This link joins the shoulder of a 20 kg handling robot to its elbow, 780 mm away, and stands wholly to one side of the robot's middle plane. Take the shoulder axis as origin, with x toward the elbow. The shoulder reducer's face lies 84 mm from the middle plane: 164 mm pilot, three groups of six M10 threads at 47 and 68 mm radius, one 10 mm pin. The elbow reducer's face lies at 80 mm: 112 mm pilot, six M12 threads on a 54 mm circle, two 10 mm pins on a 90 mm circle. Peak torques are 3,000 and 1,020 N·m. Four stop buffers on M6 studs act near (128, 16), (128, 60), (668, −41) and (668, 35); the two at the shoulder sit 63 mm from the middle plane and those at the elbow 78.5 mm. A 24 mm cable bundle must run protected along the link. Users will fix 22 mm conduit outside. Each reducer needs an M10 x 1 grease outlet that opens outside, and each hub a 4 mm hole for the gauge that sets its axis to zero; an M6 screw earths the link. Build 200 a year.

The link is a beam loaded mostly in its own plane, with some twist because it stands to one side. A closed hollow section suits both, and its hollow also guards the cables. Ductile iron, sand cast round one core, gives stiffness at a pattern's cost.

At mid length the section is 144 mm deep and 78 mm thick with 8 mm walls. Taken as a plain box, 3,000 N·m gives 3×10⁶ × 72 / 8.6×10⁶ = 25 MPa; its rounded corners and cable holes raise that somewhat, still far below the iron's strength.

The ends are solid hubs, with 24 mm of iron under the shoulder's screw heads and 17 mm under the elbow's. Both hubs are milled in one set-up, which keeps the two axes parallel. Two cast lugs on the inner face carry the buffers; the shoulder's drive, at its peak, pushes one with 3,000 / 0.115 = 26 kN. An arm that runs into a buffer at speed strikes harder still; that blow must be worked out, and the lugs sized for it, before the pattern is made; the lugs in the model below aren't yet sized for it. Outside, flat recess floors take the conduit's fixings, and two pads have three M5 threads each. The conduit can't lie on the floors themselves: the shoulder's recess ends in a wall about 40 mm high, 25 mm past the last clamp, and the elbow's ends likewise. So the brackets' designer is asked for brackets that stand 49 mm high at the shoulder and 58 mm at the elbow, which brings the conduit level with the pads. Six M5 threads in each floor take their feet: four 54 by 40 mm apart, and two between them, 50 mm apart.

The model, in FreeCAD:

```python
"""Upper arm."""

import math
import FreeCAD as App
import Part
from FreeCAD import Vector

ARM_L = 780  # J2 to J3
STOCK = 3  # machining stock on castings
DRAFT = 1.5
ZERO_HOLE = (4, 5.5)  # one on either side of a joint: a gauge with two pins enters both when the axis stands at zero
PITCH = {3: 0.5, 4: 0.7, 5: 0.8, 6: 1, 8: 1.25, 10: 1.5, 12: 1.75, 16: 2}
CLEAR = {3: 3.4, 4: 4.5, 5: 5.5, 6: 6.6, 8: 9, 10: 11, 12: 13.5, 16: 18}


def polar(r, angle):
    return r * math.cos(math.radians(angle)), r * math.sin(math.radians(angle))


def ring(pcd, count, start=0):
    return [polar(pcd / 2, start + 360 * k / count) for k in range(count)]


def corners(x, y):
    return [(x, y), (-x, y), (-x, -y), (x, -y)]


GROMMET_HOLE = 36
CLAMP_SEAT = (44, 4)
CLAMP_SCREWS = [(28, 0), (-28, 0)]
CLAMP_D = 50
CLAMP_EAR = 6
J2_GROUP = [polar(68, a) for a in (-26, -8.7, 8.7, 26)] + [polar(47, a) for a in (13, -13)]  # one of three groups of bolts
J2_BOLTS = [polar(math.hypot(x, y), math.degrees(math.atan2(y, x)) + a) for a in (0, 120, 240) for x, y in J2_GROUP]
J2_OUT, J2_CARRIER, J2_DOWELS = 35, 164, [polar(68, 60)]
J3_CARRIER, J3_BOLTS, J3_DOWELS = 112, ring(54, 6, 30), ring(90, 2, 90)
CARRIER_DOWEL = (10, 24)  # they clock the carriers; at J3, whose bolt circle is small, they also bear the shock of an emergency stop
DOWEL_SEAT = 11.5
PILOT_DEPTH = 4  # of a carrier in its link
J2_SEAT = 49
J2_ZERO = (150, 32)  # of the shoulder's zero hole: turn as the neighbour counts it, 90 more than on this link; height of the neighbour's own hole, not used here
ARM_INNER, ARM_PARTING, ARM_WALL = 92, 108, 8
ARM_ROWS = [(x, y0, y1, ARM_INNER, z1, (n, 7), ARM_PARTING) for x, y0, y1, z1, n in [
    (-100, -100, 100, 136, 7), (30, -96, 100, 141, 6.5), (140, -72, 101, 158, 4.2), (230, -58, 103, 167, 3.4), (330, -47, 103, 170, 3.2), (450, -42, 102, 170, 3.2),
    (560, -47, 100, 166, 3.4), (660, -61, 95, 151, 4.2), (750, -80, 86, 129, 6.5), (862, -82, 82, 124, 7)]]
ARM_END_R = (100, 82)
ARM_HOLLOW = (212, 574)
ARM_PORTS, ARM_PORT_Z = [(292, 22), (496, 26)], 86  # harness in and out
J2_FACE, J3_FACE = J2_SEAT + J2_OUT, 80  # the two carriers' faces
J2_RECESS, J2_FLOOR = [(0, 0, 83), (150, 17, 43)], 123  # circles that the floor is drawn round
J3_RECESS, J3_FLOOR = [(624, 29, 37), (ARM_L, 0, 66)], 114
RECESS_DRAFT = 6
LOBE_D = 21
LOBE_DEPTH = 15
J3_POCKET = (74, 17)
ARM_LUGS = [([(113, 14), (144, 17.5), (144, 57.5), (113, 63.5)], 50, 63), ([(654, -49.5), (681, -32), (681, 26.5), (654, 43)], 69, 78.5)]  # corners, end, height of the buffers
BUFFER_STUD = (6, 12)
ARM_EARTH, ARM_ZERO_Z = (200, 22), 86
ARM_PLUGS = [((-41, 0), J2_FLOOR), ((ARM_L + 51, 0), J3_FLOOR)]  # grease outlets
GREASE_WAY, GREASE_HOLE = (7, 4), 5  # from each reducer's middle to its outlet: width and depth
PADS, PAD_SIZE, PAD_Z, PAD_PITCH = [(249, 20, 90), (548, 28, 83)], (60, 20), 172, 20  # x, y, turn
PAD_SINK = (10, 1.5)  # round the middle hole
BRACKETS = [(136, 13, J2_FLOOR, 3), (660, 23, J3_FLOOR, 171)]  # x, y, z, turn
SADDLES = (-22, 32)
SADDLE_SPAN = 40
BRACKET_SCREWS = [(10, 25), (10, -25)]
FIXTURE_HOLES = [(21, 22), (21, -22), (33, 6), (33, -6)]  # under each bracket
SADDLE_SCREWS = [(x, y) for x in SADDLES for y in (SADDLE_SPAN / 2, -SADDLE_SPAN / 2)]  # with BRACKET_SCREWS, they hold the feet of the conduit's brackets, whose tops stand level with the pads
J3_ZERO = (180, 60)


def placed(x, y, z=0, turn=0):
    return App.Placement(Vector(x, y, z), App.Rotation(Vector(0, 0, 1), turn))


def level(z, x=0, y=0, up=1):
    """A face at height z that looks up (1) or down (-1)."""
    return App.Placement(Vector(x, y, z), App.Rotation(Vector(1, 0, 0), 0 if up > 0 else 180))


def radial(r, angle, z, x=0, y=0):
    """A face that looks away from an upright axis through x, y, at that radius and angle."""
    u, v = polar(r, angle)
    return App.Placement(Vector(x + u, y + v, z), App.Rotation(Vector(0, 0, 1), Vector(u, v, 0)))


def flipped(spots):
    """The same spots, seen from below."""
    return [(x, -y) for x, y in spots]


def moved(spots, x, y, turn=0):
    points = [placed(x, y, 0, turn).multVec(Vector(u, v, 0)) for u, v in spots]
    return [(p.x, p.y) for p in points]


def outline(points, r):
    """The circles (x, y, r) that round the corners (x, y) of a polygon."""
    circles = []
    for before, here, after in zip(points[-1:] + points[:-1], points, points[1:] + points[:1]):
        p = Vector(*here)
        a, b = (Vector(*before) - p).normalize(), (Vector(*after) - p).normalize()
        centre = p + (a + b).normalize() * (r / math.sin(a.getAngle(b) / 2))
        circles.append((centre.x, centre.y, r))
    return circles


def round_about(circles, z=0, grow=0):
    """A band at height z, laid anticlockwise round circles (x, y, r)."""
    circles = [(Vector(x, y, z), r + grow) for x, y, r in circles]
    pairs = list(zip(circles, circles[1:] + circles[:1]))
    ways = [math.degrees(math.atan2(q.y - p.y, q.x - p.x) - math.acos((r - s) / (q - p).Length)) for (p, r), (q, s) in pairs]
    edges = []
    for ((p, r), (q, s)), before, way in zip(pairs, ways[-1:] + ways[:-1], ways):
        a, b, c = [p + Vector(*polar(r, before + f * ((way - before) % 360))) for f in (0, 0.5, 1)]
        edges.append(Part.Arc(a, b, c).toShape())
        edges.append(Part.LineSegment(c, q + Vector(*polar(s, way))).toShape())
    return Part.Wire(edges)


def drafted(circles, z0, z1, angle=DRAFT):
    """A piece laid round circles that narrows from z0 to z1, or widens if the angle is negative."""
    return Part.makeLoft([round_about(circles, z0), round_about(circles, z1, -abs(z1 - z0) * math.tan(math.radians(angle)))], True, True)


def turned(on, spots, *profile):
    """Turned pieces on a face, through corners (r, z)."""
    points = [Vector(r, 0, z) for r, z in profile]
    tool = Part.Face(Part.makePolygon(points + points[:1])).revolve(Vector(0, 0, 0), Vector(0, 0, 1), 360)
    return [tool.transformed((on * placed(x, y)).toMatrix()) for x, y in spots]


def point(d, angle=140):
    """Height of a drill's point: 140 degrees in carbide, 118 on the drill press."""
    return d / 2 / math.tan(math.radians(angle / 2))


def faced(on, length, width, height=STOCK + 2):
    """An open face: all that stands above it within the area goes."""
    return [Part.makeBox(length, width, height, Vector(-length / 2, -width / 2, 0)).transformed(on.toMatrix())]


def pocketed(on, wire, depth):
    return [Part.Face(wire).extrude(Vector(0, 0, -depth)).transformed(on.toMatrix())]


def bored(on, d, depth, lead=0.5):
    """A seat, H7 where something fits in it, with its lead-in."""
    mouth = [(d / 2 + lead, 0), (d / 2, -lead)] if lead else [(d / 2, 0)]
    return turned(on, [(0, 0)], (0, 0), *mouth, (d / 2, -depth), (0, -depth))


def drilled(on, spots, d, depth, tip=140):
    return turned(on, spots, (0, 0), (d / 2, 0), (d / 2, -depth), (0, -depth - point(d, tip)))


def sunk(on, spots, d, depth, above=0):
    """Counterbores."""
    return turned(on, spots, (0, above), (d / 2, above), (d / 2, -depth), (0, -depth))


def zero_hole(on):
    return drilled(on, [(0, 0)], *ZERO_HOLE, tip=118)


def ream_drill(d):
    return d - (0.5 if d > 13 else 0.2)


def reamed(on, spots, d, depth, tip=118):
    core = ream_drill(d)
    return turned(on, spots, (0, 0), (d / 2, 0), (d / 2, -depth), (core / 2, -depth), (0, -depth - point(core, tip)))


def tap_drill(m, pitch=None):
    return round(m - (pitch or PITCH[m]) + 0.01, 1)


def tapped(on, spots, m, depth, pitch=None, drill=None, tip=140):
    """Threads to that depth; the tap drill goes three pitches further, or as deep as given."""
    core, deep = tap_drill(m, pitch), drill or depth + 3 * (pitch or PITCH[m])
    return turned(on, spots, (0, 0), (m / 2, 0), (m / 2, -depth), (core / 2, -depth), (core / 2, -deep), (0, -deep - point(core, tip)))


def clamp_boss():
    """The circles round which the cast boss under a harness clamp is drawn."""
    return [circle for x, y in CLAMP_SCREWS for circle in ((x, y, CLAMP_EAR + STOCK), (0, 0, CLAMP_D / 2 + STOCK))]


def spline(points, first, last):
    """A smooth cubic through points one unit of parameter apart, with the first and last derivatives given."""
    n = len(points) - 1
    factors, speeds = [0], [first]
    for i in range(1, n):
        factors.append(1 / (4 - factors[-1]))
        speeds.append(((points[i + 1] - points[i - 1]) * 3 - speeds[-1]) * factors[-1])
    speeds.append(last)
    for i in range(n - 1, 0, -1):
        speeds[i] = speeds[i] - speeds[i + 1] * factors[i]
    poles = [points[0], points[0] + first / 3]
    poles += [points[i] * 2 - points[i + 1] + (speeds[i] * 2 + speeds[i + 1]) / 3 for i in range(1, n)]
    poles += [points[n] - last / 3, points[n]]
    curve = Part.BSplineCurve()
    curve.buildFromPolesMultsKnots(poles, [4] + [1] * (n - 1) + [4], [float(k) for k in range(n + 1)], False, 3)
    return curve.toShape()


def section(x, y0, y1, z0, z1, n, mid, slope):
    """The outline across X at x: y0 to y1 wide at height mid, z0 to z1 high. n, (above, below): 2 an ellipse, 3 full, 6 nearly square. Both halves lean in from mid by slope, the draft."""
    y, half, edges = (y0 + y1) / 2, (y1 - y0) / 2, []
    for high, power in zip((z1 - mid, z0 - mid), n):
        lean = min(slope * abs(high), 0.6 * half)
        turns = [k * math.pi / 400 for k in range(401)]
        rise = [abs(math.sin(t)) ** (2 / power) if 0 < k < 400 else 0 for k, t in enumerate(turns)]
        fine = [Vector(x, y + (half - lean * r) * math.copysign(abs(math.cos(t)) ** (2 / power), math.cos(t)), mid + high * r) for t, r in zip(turns, rise)]
        run = [0]
        for a, b in zip(fine, fine[1:]):
            run.append(run[-1] + (b - a).Length)
        points, i = [fine[0]], 0
        for k in range(1, 12):
            s = run[-1] * k / 12
            while run[i + 1] <= s:
                i += 1
            points.append(fine[i] + (fine[i + 1] - fine[i]) * ((s - run[i]) / (run[i + 1] - run[i])))
        points.append(fine[-1])
        ways = [Vector(0, -lean, way * high).normalize() * (run[-1] / 12) for way in (1, -1)]
        edges.append(spline(points, *ways))
    return Part.Wire(edges)


def rounded(s, depth):
    """Rows that close the end s over depth: a barrel about Z, which narrows at its tip, for draft."""
    x, y0, y1, z0, z1, n, mid = s
    y, out = (y0 + y1) / 2, []
    for f in (0.12, 0.2, 0.3, 0.4, 0.5, 0.6, 0.7, 0.8, 0.87, 0.93, 0.97, 0.99, 1):
        fz = 1 - (1 - f) ** 4 * 1.3
        out.append((x + depth * (1 - math.sqrt(1 - f * f)), y + (y0 - y) * f, y + (y1 - y) * f, mid + (z0 - mid) * fz, mid + (z1 - mid) * fz, n, mid))
    return out


def even(rows):
    """Rows at even steps, on curves that pass through the given ones and never overshoot them: a loft through uneven sections bulges."""
    flat = [(*r[:5], *r[5], r[6]) for r in rows]
    steps = [math.hypot(b[0] - a[0], max(abs(v - u) for u, v in zip(a[1:5], b[1:5]))) for a, b in zip(flat, flat[1:])]
    rates = [[(v - u) / h for u, v in zip(a, b)] for a, b, h in zip(flat, flat[1:], steps)]
    slopes = [rates[0], *([2 * p * q / (p + q) if p * q > 0 else 0 for p, q in zip(a, b)] for a, b in zip(rates, rates[1:])), rates[-1]]
    out, count = [], min(max(round(sum(steps) / 15), 20), 40)
    for i in range(count):
        s, k = i * sum(steps) / (count - 1), 0
        while k < len(steps) - 1 and s > steps[k]:
            s, k = s - steps[k], k + 1
        t, h = s / steps[k], steps[k]
        r = [(1 + 2 * t) * (1 - t) ** 2 * a + t * (1 - t) ** 2 * h * p + t * t * (3 - 2 * t) * b + t * t * (t - 1) * h * q for a, b, p, q in zip(flat[k], flat[k + 1], slopes[k], slopes[k + 1])]
        out.append((*r[:5], (r[5], r[6]), r[7]))
    return out


def laid(rows, wall, start, end):
    if wall:
        slope = lambda k, i: (rows[min(k + 1, len(rows) - 1)][i] - rows[max(k - 1, 0)][i]) / (rows[min(k + 1, len(rows) - 1)][0] - rows[max(k - 1, 0)][0])
        rows = [(r[0], *[r[i] + wall * math.hypot(1, slope(k, i)) * (1 if i % 2 else -1) for i in range(1, 5)], *r[5:]) for k, r in enumerate(rows)]
    for way, depth in ((1, start), (-1, end)):
        first, rest = (rows[0], rows[1:]) if way > 0 else (rows[-1], rows[-2::-1])
        first = (first[0] + way * wall, *first[1:])
        rows = (rounded(first, way * max(depth - wall, 1)) + rest)[::way]
    return even(rows)


def body(rows, start, end, wall=0.0, draft=1.5):
    """A smooth solid along X through rows (x, y0, y1, z0, z1, n, mid).
    start, end: the depths over which the ends close, inside the first and last x; the next row lies further in.
    With wall: the room inside."""
    rows = laid(rows, wall, start, end)
    near = [(rows[max(k - 1, 0)], rows[min(k + 1, len(rows) - 1)]) for k in range(len(rows))]
    steep = [min(math.hypot(1, max(abs(b[1] - a[1]), abs(b[2] - a[2])) / (b[0] - a[0])), 4) for a, b in near]
    return Part.makeLoft([section(*r, math.tan(math.radians(draft)) * s) for r, s in zip(rows, steep)], True, False, False, 8)


def lobes(d):
    """The outline round one group of J2 bolts."""
    points = [Vector(*spot) for spot in J2_GROUP]
    out = d / 2 - 3
    along = math.sqrt((d / 2) ** 2 - out ** 2)
    ahead = points[1:] + points[:1]
    ways = [(q - p).normalize() for p, q in zip(points, ahead)]
    sides = [way.cross(Vector(0, 0, 1)) for way in ways]
    edges = []
    for k, (p, q) in enumerate(zip(points, ahead)):
        a = p - ways[k - 1] * along + sides[k - 1] * out
        b = p + (sides[k - 1] + sides[k]).normalize() * (d / 2)
        c = p + ways[k] * along + sides[k] * out
        edges.append(Part.Arc(a, b, c).toShape())
        edges.append(Part.LineSegment(c, q - ways[k] * along + sides[k] * out).toShape())
    return Part.Wire(edges)


def arm_skin():
    pieces = []
    for x, r, face in ((0, ARM_END_R[0] - 4, J2_FACE), (ARM_L, ARM_END_R[1] - 3, J3_FACE)):
        height = ARM_PARTING - (face - PILOT_DEPTH - STOCK)
        pieces.append(Part.makeCone(r, r - height * math.tan(math.radians(DRAFT)), height, Vector(x, 0, ARM_PARTING), Vector(0, 0, -1)))
    pieces += [drafted(clamp_boss(), ARM_PARTING, ARM_PORT_Z - STOCK).transformed(placed(x, y).toMatrix()) for x, y in ARM_PORTS]
    pieces += [drafted(outline(lug, 4), ARM_PARTING, end) for lug, end, _ in ARM_LUGS]
    pad = drafted(outline(corners(PAD_SIZE[0] / 2, PAD_SIZE[1] / 2), 9.9), PAD_Z - 14, PAD_Z + 2, 3)
    pieces += [pad.transformed(placed(x, y, 0, turn).toMatrix()) for x, y, turn in PADS]
    skin = body(ARM_ROWS, *ARM_END_R, draft=4)
    for piece in pieces:
        skin = skin.fuse(piece)
    for circles, floor in ((J2_RECESS, J2_FLOOR), (J3_RECESS, J3_FLOOR)):
        recess = drafted(circles, floor, floor + 70, -RECESS_DRAFT)
        skin = skin.cut(recess.makeFillet(2.5, [e for e in recess.Edges if e.BoundBox.ZMax < floor + 1]))
    return skin


def arm_room():
    rows = [(x, *row[1:]) for x, row in zip((ARM_HOLLOW[0] - ARM_WALL, 260, 330, 450, 530, ARM_HOLLOW[1] + ARM_WALL), (ARM_ROWS[3], ARM_ROWS[3], ARM_ROWS[4], ARM_ROWS[5], ARM_ROWS[6], ARM_ROWS[6]))]
    room = body(rows, ARM_WALL + 14, ARM_WALL + 14, ARM_WALL)
    for x, y in ARM_PORTS:
        room = room.fuse(Part.makeCylinder(GROMMET_HOLE / 2, ARM_PARTING + 5 - (ARM_PORT_Z - 30), Vector(x, y, ARM_PORT_Z - 30)))
    return room


def buffer_seats():
    """In the middle of each lug's two flanks, which lean by their draft."""
    flanks = [(Vector(*a, ARM_PARTING), Vector(*b, ARM_PARTING), z) for lug, _, z in ARM_LUGS for a, b in (lug[:2], lug[2:])]
    c, s = polar(1, DRAFT)
    down, seats = Vector(0, 0, -1), []
    for a, b, z in flanks:
        out = (b - a).cross(Vector(0, 0, 1)).normalize()
        seats.append(App.Placement((a + b) / 2 + (down * c - out * s) * (ARM_PARTING - z), App.Rotation(Vector(0, 0, 1), out * c + down * s)))
    return seats


def arm_earth():
    return level(ARM_INNER + 0.5, *ARM_EARTH, -1)


arm = arm_skin().cut(arm_room())
for x, face, r, carrier, dowels, (outlet, _) in zip((0, ARM_L), (J2_FACE, J3_FACE), ARM_END_R, (J2_CARRIER, J3_CARRIER), (J2_DOWELS, J3_DOWELS), ARM_PLUGS):
    hub = level(face - PILOT_DEPTH, x, up=-1)
    seat = level(face, x, up=-1)
    arm = arm.cut(sunk(hub, [(0, 0)], 2 * r, 0, STOCK + 2))
    arm = arm.cut(bored(hub, carrier, PILOT_DEPTH))
    arm = arm.cut(bored(seat, 30, 6, 0))  # grease room over the input gear
    way = outlet[0] - x
    arm = arm.cut(pocketed(seat, round_about([(u, 0, GREASE_WAY[0] / 2) for u in (math.copysign(10, way), way - math.copysign(3, way))]), GREASE_WAY[1]))
    arm = arm.cut(reamed(seat, flipped(dowels), CARRIER_DOWEL[0], DOWEL_SEAT))
for x, y in ARM_PORTS:
    port = level(ARM_PORT_Z, x, y, -1)
    arm = arm.cut(faced(port, 76, 58))
    arm = arm.cut(bored(port, *CLAMP_SEAT))
    arm = arm.cut(tapped(port, CLAMP_SCREWS, 4, 9))
for seat in buffer_seats():
    arm = arm.cut(tapped(seat, [(0, 0)], BUFFER_STUD[0], BUFFER_STUD[1] + 1.5, tip=118))
arm = arm.cut(sunk(arm_earth(), [(0, 0)], 16, 0, STOCK))
arm = arm.cut(tapped(arm_earth(), [(0, 0)], 6, 12, tip=118))
arm = arm.cut(zero_hole(radial(ARM_END_R[0] - 4, J2_ZERO[0] - 90, ARM_ZERO_Z)))
arm = arm.cut(zero_hole(radial(ARM_END_R[1] - 3, J3_ZERO[0] - 90, ARM_ZERO_Z, ARM_L)))
for turn in (0, 120, 240):
    arm = arm.cut(pocketed(placed(0, 0, J2_FLOOR, turn), lobes(LOBE_D), LOBE_DEPTH))
arm = arm.cut(drilled(level(J2_FLOOR - LOBE_DEPTH), J2_BOLTS, CLEAR[10], J2_FLOOR - LOBE_DEPTH - J2_FACE + 1))
arm = arm.cut(bored(level(J3_FLOOR, ARM_L), *J3_POCKET))
arm = arm.cut(drilled(level(J3_FLOOR - J3_POCKET[1], ARM_L), J3_BOLTS, CLEAR[12], J3_FLOOR - J3_POCKET[1] - J3_FACE + 1))
for (spot, floor), face in zip(ARM_PLUGS, (J2_FACE, J3_FACE)):
    arm = arm.cut(sunk(level(floor), [spot], 20, 2))
    arm = arm.cut(tapped(level(floor - 2), [spot], 10, 11, 1, 15, 118))
    arm = arm.cut(drilled(level(floor - 17), [spot], GREASE_HOLE, floor - face - 16, tip=118))
for x, y, z, turn in BRACKETS:
    arm = arm.cut(tapped(level(z), moved(BRACKET_SCREWS + SADDLE_SCREWS, x, y, turn), 5, 10, tip=118))
    arm = arm.cut(drilled(level(z), moved(FIXTURE_HOLES, x, y, turn), 5, z - ARM_INNER + 1, tip=118))
for x, y, turn in PADS:
    arm = arm.cut(faced(placed(x, y, PAD_Z, turn), PAD_SIZE[0] + 4, PAD_SIZE[1] + 4))
    arm = arm.cut(sunk(level(PAD_Z), [(x, y)], *PAD_SINK))
    arm = arm.cut(tapped(level(PAD_Z), moved([(u, 0) for u in (-PAD_PITCH, 0, PAD_PITCH)], x, y, turn), 5, 6, tip=118))

result = arm
Part.show(result)
```
